Each wheel of a small tracked robot, driven or idling, turns with its own axle at 57 rpm. Distances are from the robot's centre plane. The axle runs in two bronze bushes of 4 mm bore, at 31.7 to 36.7 and 38 to 43 mm. Outside them an ABS wheel has a socket that narrows from 4.2 to 4.0 mm between 44.1 and 55, then is 3.6 mm wide to a flat floor at 64.5. A nylon washer, 0.8 mm thick, lies between the outer bush and the wheel. Inside, a driven axle carries a nylon gear, 7.4 mm long, that ends at 30 mm. Another gear's rim passes 2.8 mm from the axis between 19.5 and 22 mm. The track pulls with 22 N at 56.25 mm, and torque reaches 0.45 N m. The wheel is pushed on last, with the axle backed at its inner end. End play is 0.6 mm in all. Indoor use, humid in summer; 80,000 a year.

At 80,000 a year, cold heading in C10C steel forms all the steps with little waste. One shape serves driven and idling wheels.

The journal is ground to 3.95 mm. The track's pull bends it by 22 × 15.75 = 347 N mm at the outer bush, or 57 MPa. The journal runs on to 55 mm, where the wheel's wide bore is narrowest and centres on it.

Beyond that, a straight knurl with crests of 3.86 mm passes the 4 mm bushes freely and bites into the 3.6 mm socket. Over its 8.5 mm length, 0.45 N m is only about 2.4 MPa of shear in the ABS.

A hexagon of 4.5 mm across flats drives the gear. A 6.2 mm collar behind it stops the gear and bears on the inner bush. The inner end is a 3 mm stub, which clears the passing gear rim by 1.3 mm and gives the press its support. Zinc plating keeps rust off.

The part in FreeCAD (millimetres):

```python
"""Axle. The same for driven wheels and idlers; an idler's hexagon stays empty."""

import math

import FreeCAD as App
import Part
from FreeCAD import Vector

KNURL_PITCH = 0.4  # straight knurls, DIN 82 RAA
KNURL_RISE = KNURL_PITCH / 2  # on the diameter, from the blank to the crests; the blank is what is drawn
LEAD_IN, POINT = 0.3, 0.2  # a knurled end has the smaller chamfer, and so a broad face to stop on
AXLE_PLAY = 0.6
AXLE_BOSS_Y = 32.7
BUSH_FLANGE_T = 1
AXLE_TIP_Y, AXLE_END_Y = 20.5, 64.5
STUB_D, HEX_AF, HEX_L = 3, 4.5, 7.4
AXLE_COLLAR_D, AXLE_COLLAR_T = 6.2, 1.4
JOURNAL_D = 3.95
JOURNAL_END_Y = 55
CREST_D = 3.86
KNURL_D = CREST_D - KNURL_RISE
AXLE_COLLAR_Y = AXLE_BOSS_Y - BUSH_FLANGE_T - AXLE_PLAY / 2 - AXLE_COLLAR_T
OUTPUT_Y = AXLE_COLLAR_Y - HEX_L


def level(y):
    """The sketch plane at that distance from the axle's inner tip, which is at Z = 0 and 20.5 from the robot's centre plane."""
    return App.Placement(Vector(0, 0, y), App.Rotation())


def axle_profile(seat_d=STUB_D, journal_d=JOURNAL_D):
    """Radius and length from the inner tip: stub, gear seat, collar, journal and wheel seat, before the hexagon."""
    seat, collar, step, end = (y - AXLE_TIP_Y for y in (OUTPUT_Y, AXLE_COLLAR_Y, JOURNAL_END_Y, AXLE_END_Y))
    back = collar + AXLE_COLLAR_T
    return [(0, 0), (STUB_D / 2 - LEAD_IN, 0), (STUB_D / 2, LEAD_IN), (STUB_D / 2, seat), (seat_d / 2, seat), (seat_d / 2, collar),
            (AXLE_COLLAR_D / 2, collar), (AXLE_COLLAR_D / 2, back), (journal_d / 2, back), (journal_d / 2, step),
            (KNURL_D / 2, step + LEAD_IN), (KNURL_D / 2, end - POINT), (KNURL_D / 2 - POINT, end), (0, end)]


points = [Vector(r, 0, z) for r, z in dict.fromkeys(axle_profile())]
profile = Part.Face(Part.makePolygon(points + points[:1]))
axle = profile.revolve(Vector(0, 0, 0), Vector(0, 0, 1), 360)

hex_r = HEX_AF / 2 / math.cos(math.radians(30))
corners = [Vector(hex_r * math.cos(math.radians(a)), hex_r * math.sin(math.radians(a)), 0) for a in range(0, 360, 60)]
hexagon = Part.Face(Part.makePolygon(corners + corners[:1]))
hexagon.Placement = level(OUTPUT_Y - AXLE_TIP_Y)
axle = axle.fuse(hexagon.extrude(Vector(0, 0, HEX_L))).removeSplitter()

result = axle
Part.show(result)
```
